Two side walls, 614 mm apart, need a cross member that carries a sideways-moving pipetting head. Positions are x/z in mm, from mid-width and bench.

Each wall offers M5 screws at z 328, 386 and 444 and 5 mm dowels at z 365 and 456, in one upright line.

Front face: two rails, nine M4 each at 60 pitch, centred at 0/338 and 0/454. A 6 mm belt at z 413, centred 5.5 off the face, runs from a 42 mm motor at x 268 (body behind, 22 mm spigot, 20 mm shaft) to an idler at x −282 with 6 mm of adjustment. 5 mm stop pins at −188.5 and 182.5/423.5. Home sensor on M3 at −258 and −251/429.5; cable chain's trough on M3 at −190 and −40/373. Cover posts on M3 at ±302/338, 350, 408 and 422, and at 302/305; those at 350 and 408 seat 1.5 deep.

Back: power supply on M3 at −138.5/376.5 and 409.5; circuit board on M3 at 45 and 215/355 and 445. Earth lugs, for the mains and for the right wall, on M4 at 262/446 and 250/375. The idler's tension block on M3 at −264 and −251/413. Cover posts on M3 at −240 and 230/322 and 440, and at 294/305.

Room: z 295 to 475, 20 deep. Within it, 1.5 mm covers lie on top, up to z 475, on M3 at x −301, 150 and 301, and underneath, from z 311, on M3 at x −294, 106 and 246. The lower one is notched right of x 264.5, where the member may reach down. A cleat hangs under it on M4 at x 258.5. The head can push up with 200 N, 178 mm in front, and may give 1 mm. 150 a year.

The head's push twists this member more than it bends it, so thickness decides. For a 161 mm high aluminium plate 12 mm thick, each half takes 17.8 N·m over 307 mm. It turns 17,800 x 307 / (26,000 x 161 x 12³ / 3) = 0.0023 rad, or 0.4 mm at the head. At 8 mm the plate alone would give 1.4 mm, too much.

I mill it from 6061 plate, so rails, belt and stops share one face, and anodise it. The coat insulates, so a serrated washer under each earth lug must bite through it.

The motor sits in a pocket 8 mm deep. Through the full 12 mm only 8 mm of its shaft would stand out in front, and the belt's far edge is 8.5 mm off the face. The pocket leaves a 4 mm web with a 22.2 mm bore.

At the other end a slot, 13 mm wide with 6 mm of travel, lets the idler be set from behind. Two windows pass the wires. Screws and dowels enter the ends, where the dowel holes are a sliding fit.

The model, in build123d:

```python
"""Beam."""

from collections import namedtuple
from build123d import *

UP, DOWN, LEFT, RIGHT, FRONT, BACK = (0, 0, 1), (0, 0, -1), (-1, 0, 0), (1, 0, 0), (0, -1, 0), (0, 1, 0)
BOTH, CUT = (-1, 1), Mode.SUBTRACT
PITCH = {3: 0.5, 4: 0.7, 5: 0.8, 6: 1}  # ISO metric coarse
CLEARANCE = {3: 3.4, 4: 4.5, 5: 5.5, 6: 6.6}
CAP_HEAD = {3: 5.5, 4: 7, 5: 8.5, 6: 10}
TIGHT, SLIP = 0.02, 0.02  # interference of pins and bushes, and the play of what they locate
SHEET = 1.5  # covers; bent at a radius of one thickness
HALF_W = 307
FRAME_T = 18
JAW_HALF, BUMPER_T, STOP_D, STOP_RISE = 10, 2, 5, 10.5
STOP_OFF, OVERRUN = JAW_HALF + BUMPER_T + STOP_D / 2, 2  # the stops lie past the last work positions, which are taught
Guide = namedtuple("Guide", "width height pitch screw sink top block_w block_l holes")
HEAVY = Guide(15, 15, 60, 4, 5.3, 28, 34, 61.4, 26)
NEMA_HOLES = 31
COVER_Y = 110
BEAM_Z = (311, 475)
TOWER_X = 252
BEAM_Y, MIDDLE_T = (151.5, 163.5), 3
X_RAIL_Z, X_RAIL_L, X_TRAVEL = (338, 454), 520, (-143 - OVERRUN, 195 + OVERRUN)
X_BELT_Z, X_MOTOR, X_IDLER, X_JAW, X_VANE = 413, 268, -282, 42, (-25, 429.5)
SUPPLY_AT = (-125, BEAM_Y[1], 393)
BOARD_AT = (130, BEAM_Y[1] + 8, 400)
CLEAT_X, CLEAT_Z = (TOWER_X + SHEET, TOWER_X + SHEET + 10), (BEAM_Z[0] - 10, BEAM_Z[0])
MAIN_BOARD = (180, 100)
BOARD_INSET = 5
COLUMN_X = -71
Screws = namedtuple("Screws", "kind d length places")


def on(point, way=UP, along=None):
    """A place at the point, with its z axis toward way and its x axis toward along."""
    return Location(Plane(point, x_dir=along or (BACK if way[0] else RIGHT), z_dir=way))


def screws(kind, d, length, way, points):
    """A set of screws or dowels: where their heads seat, and the side that they go in from."""
    return Screws(kind, d, length, [on(p, way) for p in points])


def square(a, b, side):
    return [(a + i * side / 2, b + j * side / 2) for i in BOTH for j in BOTH]


def row(middle, pitch, count):
    return [middle + pitch * (k - (count - 1) / 2) for k in range(count)]


def corners(size):
    return [(i * (size[0] / 2 - BOARD_INSET), j * (size[1] / 2 - BOARD_INSET)) for i in BOTH for j in BOTH]


def repeated(group, places):
    """The screws of one part, at each of its places."""
    return group._replace(places=[place * p for place in places for p in group.places])


def rail_screws(guide, length):
    holes = row(0, guide.pitch, int((length - 12) // guide.pitch) + 1)
    return screws("Cap screw", guide.screw, 4 * guide.screw, UP, [(x, 0, guide.height - guide.sink) for x in holes])


X_RAILS = [on((0, BEAM_Y[0], z), FRONT) for z in X_RAIL_Z]
X_STOPS = [on((COLUMN_X + X_JAW + end + s * STOP_OFF, BEAM_Y[0], X_BELT_Z + STOP_RISE), FRONT) for end, s in zip(X_TRAVEL, BOTH)]
X_SENSOR = on((COLUMN_X + X_TRAVEL[0] + X_VANE[0], BEAM_Y[0], X_VANE[1]), FRONT, LEFT)
EARTHS = {"earth": on((262, BEAM_Y[1], 446), BACK, LEFT), "beam": on((250, BEAM_Y[1], 375), BACK), "frame": on((HALF_W, 212, 375), LEFT, FRONT)}
BEAM_SCREWS = [screws("Cap screw", 5, 25, (s, 0, 0), [(s * (HALF_W + 12), sum(BEAM_Y) / 2, z) for z in row(386, 58, 3)]) for s in BOTH]
BEAM_DOWELS = [screws("Dowel", 5, 30, (s, 0, 0), [(s * (HALF_W + FRAME_T), sum(BEAM_Y) / 2, z) for z in (365, 456)]) for s in BOTH]
X_IDLERS = screws("Stud", 4, 8, FRONT, [(X_IDLER, BEAM_Y[0], X_BELT_Z)])
TENSION_SCREWS = screws("Cap screw", 3, 12, BACK, [(X_IDLER + x, BEAM_Y[1] + 5, X_BELT_Z) for x in (18, 31)])
SENSOR_SCREWS = screws("Button screw", 3, 10, UP, [(x, 0, 5) for x in (10, 17)])
X_MOTOR_SCREWS = screws("Cap screw", 3, 8, FRONT, [(x, BEAM_Y[0], z) for x, z in square(X_MOTOR, X_BELT_Z, NEMA_HOLES)])
SUPPLY_SCREWS = screws("Cap screw", 3, 10, DOWN, [(-13.5, s * 16.5, -7.5) for s in BOTH])  # the case takes 3 deep at most
EARTH_SCREW = screws("Cap screw", 4, 8, UP, [(0, 0, 1.3)])
BOARD_POSTS = screws("Standoff", 3, 8, BACK, [(BOARD_AT[0] + x, BEAM_Y[1], BOARD_AT[2] + z) for x, z in corners(MAIN_BOARD)])
TROUGH_SCREWS = screws("Button screw", 3, 6, FRONT, [(x, BEAM_Y[0] - 2, 373) for x in (-190, -40)])
STRIP_POSTS = [screws("Standoff", 3, 40, FRONT, [(s * (HALF_W - 5), COVER_Y + t + 40, z) for s in BOTH for z in zs])
               for t, zs in ((SHEET, [338]), (MIDDLE_T, [350, 408]), (SHEET, [422]))]
TOWER_POSTS = [screws("Standoff", 3, 40, way, [(x, y, 305)]) for way, x, y in zip((FRONT, BACK), (HALF_W - 5, HALF_W - 13), BEAM_Y)]
REAR_POSTS = screws("Standoff", 3, 60, BACK, [(x, BEAM_Y[1], z) for x in (-240, 230) for z in (322, 440)])
TOP_SCREWS = screws("Button screw", 3, 6, UP, [(x, sum(BEAM_Y) / 2, BEAM_Z[1]) for x in (-301, 150, 301)])
UNDER_SCREWS = screws("Button screw", 3, 6, DOWN, [(x, sum(BEAM_Y) / 2, BEAM_Z[0]) for x in (-294, 106, 246)])
CLEAT_SCREW = screws("Cap screw", 4, 20, DOWN, [(sum(CLEAT_X) / 2, sum(BEAM_Y) / 2, CLEAT_Z[0])])


def block(xs, ys, zs, mode=Mode.ADD, r=0, axis=Axis.Z):
    """A box between limits (one number: that far to both sides), its edges along the axis rounded to r."""
    limits = [sorted(v) if isinstance(v, (tuple, list)) else (-v, v) for v in (xs, ys, zs)]
    box = Solid.make_box(*[b - a for a, b in limits], Plane([a for a, _ in limits], RIGHT, UP))
    add(box.fillet(r, box.edges().filter_by(axis)) if r else box, mode=mode)


def rod(d, zs, places=(Pos(),), mode=Mode.ADD):
    """A cylinder between two heights at each place."""
    with Locations(*places), Locations((0, 0, sum(zs) / 2)):
        Cylinder(d / 2, abs(zs[1] - zs[0]), mode=mode)


def bore(d, zs, places=(Pos(),)):
    rod(d, zs, places, CUT)


def clear_for(*groups, sunk=0):
    """Clearance holes with their countersinks or counterbores, for heads that seat so deep."""
    for g in groups:
        bore(CLEARANCE[g.d], (-g.length, 0), g.places)
        if g.kind == "Sunk screw":
            with Locations(*g.places), Locations((0, 0, sunk)):
                Cone(0, 1.12 * g.d + sunk, 1.12 * g.d + sunk, align=(Align.CENTER, Align.CENTER, Align.MAX), mode=CUT)
        elif sunk:
            bore(CAP_HEAD[g.d] + 0.5, (0, sunk), g.places)


def ream_for(*groups, over=SLIP):
    """Reamed holes, so much over the size of their dowels."""
    for g in groups:
        bore(g.d + over, (-g.length - 1, 5), g.places)


def tap_for(*groups, through=0):
    """Tapped holes: blind, with room under the tip, or through to so far from the head."""
    for g in groups:
        depth = through or (6 if g.kind == "Standoff" else g.length) + 2 * PITCH[g.d]
        bore(g.d, (-depth, 0), g.places)
        if not through:
            bore(g.d - PITCH[g.d], (-depth - 2 * PITCH[g.d], 0), g.places)


with BuildPart() as beam:
    block(HALF_W, BEAM_Y, (299, BEAM_Z[1] - SHEET))
    block((-2 * HALF_W, HALF_W - 20), BEAM_Y, (0, BEAM_Z[0] + SHEET), CUT, 7, Axis.Y)
    block((X_MOTOR - 25, X_MOTOR + 25), (BEAM_Y[0] + 4, BEAM_Y[1]), (X_BELT_Z - 22, X_BELT_Z + 22), CUT, 7, Axis.Y)
    bore(22.2, BEAM_Y, [on((X_MOTOR, 0, X_BELT_Z), BACK)])
    with BuildSketch(X_IDLERS.places[0]):  # the tension block slides here
        SlotCenterToCenter(6, 13)
    extrude(amount=BEAM_Y[0] - BEAM_Y[1], mode=CUT)
    for x, z in ((12, 368), (-276, 434)):  # ways for the wires
        block((x - 12, x + 12), BEAM_Y, (z - 11, z + 11), CUT, 7, Axis.Y)
    tap_for(repeated(rail_screws(HEAVY, X_RAIL_L), X_RAILS), repeated(SENSOR_SCREWS, [X_SENSOR]), TENSION_SCREWS, TROUGH_SCREWS,
            *STRIP_POSTS, *TOWER_POSTS, REAR_POSTS, BOARD_POSTS, repeated(EARTH_SCREW, [EARTHS["earth"], EARTHS["beam"]]), through=25)
    tap_for(*BEAM_SCREWS, TOP_SCREWS, UNDER_SCREWS, CLEAT_SCREW)
    ream_for(*BEAM_DOWELS)
    clear_for(X_MOTOR_SCREWS)
    clear_for(repeated(SUPPLY_SCREWS, [on(SUPPLY_AT, BACK)]), sunk=4.5)
    bore(7, (0, MIDDLE_T), STRIP_POSTS[1].places)
    bore(STOP_D - TIGHT, (-12, 0), X_STOPS)

result = beam.part
```
